Links that raise a table leaf swing on shoulder screws, and each screw needs a firm threaded seat in a steel tube 20 mm wide with 1.5 mm walls. The screw has an 8 mm shoulder and 11 mm of M6 thread. Its seat must stand 7 mm off the tube's inner face, because a spring lies alongside. On the outer face a drawer slide runs only 2 mm away. The link's middle is 5.25 mm beyond the seat, and a person leaning on the leaf's corner loads it with about 500 N across the screw. The tube is welded and painted afterwards; 7,200 seats are needed a year.

A thread in a 1.5 mm wall would not hold a side load, so the boss passes through both walls, which then share the bending. It is 12 mm in diameter and 27 mm long: 20 mm in the tube and 7 mm proud, with its outer end flush under the slide. At the inner wall, 500 N × 12.25 mm on 159 mm³ gives about 39 MPa.

The M6 thread is blind and 14 mm deep, so the 11 mm screw never bottoms. The drilling ends more than 8 mm from the outer end, where the weld goes, and heat stays away from the thread. That allows tapping on the lathe in the same setting as turning, which suits 7,200 a year. The steel is S235, since free-cutting grades weld badly. Both ends have a 0.3 mm chamfer to enter the holes.

The model, in CadQuery:

```python
"""Pivot boss."""

import cadquery as cq

TUBE = 20
BOSS_D, BOSS_OUT, BOSS_THREAD = 12, 7, 14  # tapped on the lathe, and welded at the tube's outer wall, clear of the thread
EDGE = 0.3


def blind_thread(depth):
    """The hollow of a blind M6 hole, down from z = 0."""
    core, drilled = 5 / 2, depth + 3
    return (
        cq.Workplane("XZ")
        .polyline([
            (0, 0),
            (6 / 2, 0),
            (6 / 2, -depth),
            (core, -depth),
            (core, -drilled),
            (0, -drilled - 0.6 * core),
        ])
        .close()
        .revolve(360, (0, 0), (0, 1))
    )


BOSS_L = TUBE + BOSS_OUT

boss = (
    cq.Workplane("XY")
    .circle(BOSS_D / 2)
    .extrude(-BOSS_L)
    .edges("%CIRCLE")
    .chamfer(EDGE)
    .cut(blind_thread(BOSS_THREAD))
)

result = boss
```
